Needed: 20 million pull-off caps a year for the patient end of an infusion line. Each shields a Luer cone that must stay untouched until use.

The cap sits on a round collar of rigid ABS, 10.1 ± 0.05 mm across at its rim and widening backwards by 1° a side. The rim is the datum. A toothed ring, 11.5 mm across, begins 4.9 mm behind it. The rim's flat face runs from 9.0 to 9.5 mm in diameter. Inside the collar is an open, threaded bore. The cone stands 2.2 mm beyond the rim, 4.1 mm across at the rim and 3.96 mm at its tip.

Gloved fingers pull the cap straight off, with 20 N at most, yet it must not drop off in the pack. The line is filled with the cap on, so air has to escape past it, and ethylene oxide has to get in.

A full ring of contact would hold the cap but shut the air in, so it grips with four ribs. They are 0.2 mm tight on the collar's diameter. With each rib held to ±0.035 mm, the press stays between 0.08 and 0.32 mm. I estimate 11 N to pull it off, and 18 N at the tightest; both are to be tested.

Between the ribs the skirt clears the collar by about 0.17 mm. The ribs turn inwards under the ceiling and stop on the rim, leaving 0.2 mm above it, so the air path stays open.

LDPE is soft enough to give under the press. The cap is injection moulded and strips from a plain core, as all its ribs run along the pull and its walls have draft.

The skirt is 12.3 mm across with a 0.85 mm wall. The nose clears the cone by 0.3 mm a side and runs on to 9.2 mm long, with eight outer ribs, to give the fingers a hold.

The model, in CadQuery:

```python
"""Male cap."""

from math import radians, tan
import cadquery as cq

THREAD_D = 8
SLOPE = tan(radians(1))  # draft
EDGE_R = 0.3
LEAD_IN = 0.5  # chamfer in the mouth
COLLAR_D = 10.1
SKIRT_D, SKIRT_LENGTH, WALL = 12.3, 5.6, 0.85
NOSE_D, NOSE_END_D, NOSE_LENGTH = 6.4, 5.8, 9.2
NOSE_RIBS, NOSE_RIB_LENGTH, NOSE_RIB_SPAN, NOSE_RIB_END_SPAN, RIB_WIDTH = 8, 6, 7.5, 6.5, 0.9
GRIP_RIBS, GRIP_PRESS, RIB_RAMP, VENT = 4, 0.2, 2.2, 0.2  # ribs that grip the collar and leave a gas path
SKIRT_CEILING = SKIRT_LENGTH - WALL
SKIRT_SEAT = SKIRT_CEILING - VENT  # where the collar's rim stands in the cap
NOSE_END = SKIRT_LENGTH + NOSE_LENGTH

inside_r, seat_r = SKIRT_D / 2 - WALL, (COLLAR_D - GRIP_PRESS) / 2

# Skirt and nose
section = (
    cq.Sketch()
    .polygon([
        (0, 0), (SKIRT_D / 2, 0), (SKIRT_D / 2 - SKIRT_LENGTH * SLOPE, SKIRT_LENGTH),
        (NOSE_D / 2, SKIRT_LENGTH), (NOSE_END_D / 2, NOSE_END), (0, NOSE_END), (0, 0),
    ])
    .vertices("not (<X or <Y)")
    .fillet(EDGE_R)
)
cap = cq.Workplane("XZ").placeSketch(section).revolve(360, (0, 0, 0), (0, 1, 0))

# Ribs on the nose, in opposite pairs
for angle in range(0, 180, 360 // NOSE_RIBS):
    cap = cap.union(
        cq.Workplane("XY", origin=(0, 0, SKIRT_LENGTH))
        .slot2D(NOSE_RIB_SPAN, RIB_WIDTH, angle)
        .workplane(offset=NOSE_RIB_LENGTH)
        .slot2D(NOSE_RIB_END_SPAN, RIB_WIDTH - 2 * NOSE_RIB_LENGTH * SLOPE, angle)
        .loft()
    )

# The room for collar and cone
room = (
    cq.Sketch()
    .polygon([
        (0, 0), (inside_r + LEAD_IN, 0), (inside_r, LEAD_IN),
        (inside_r - SKIRT_CEILING * SLOPE, SKIRT_CEILING),
        (NOSE_D / 2 - WALL, SKIRT_CEILING), (NOSE_END_D / 2 - WALL, NOSE_END - WALL),
        (0, NOSE_END - WALL), (0, 0),
    ])
    .vertices(">>X[1] or >>X[2]")  # the two corners of the nose
    .fillet(EDGE_R)
)
cap = cap.cut(cq.Workplane("XZ").placeSketch(room).revolve(360, (0, 0, 0), (0, 1, 0)))

# Ribs that grip the collar and stop on its rim
rib = (
    cq.Workplane("XZ")
    .polyline([
        (inside_r, LEAD_IN), (inside_r, SKIRT_CEILING), (THREAD_D / 2, SKIRT_CEILING), (THREAD_D / 2, SKIRT_SEAT),
        (seat_r, SKIRT_SEAT), (seat_r + (SKIRT_SEAT - RIB_RAMP) * SLOPE, RIB_RAMP),
    ])
    .close()
    .extrude(RIB_WIDTH / 2, both=True)
)
for i in range(GRIP_RIBS):
    cap = cap.union(rib.rotate((0, 0, 0), (0, 0, 1), i * 360 / GRIP_RIBS))

result = cap
```
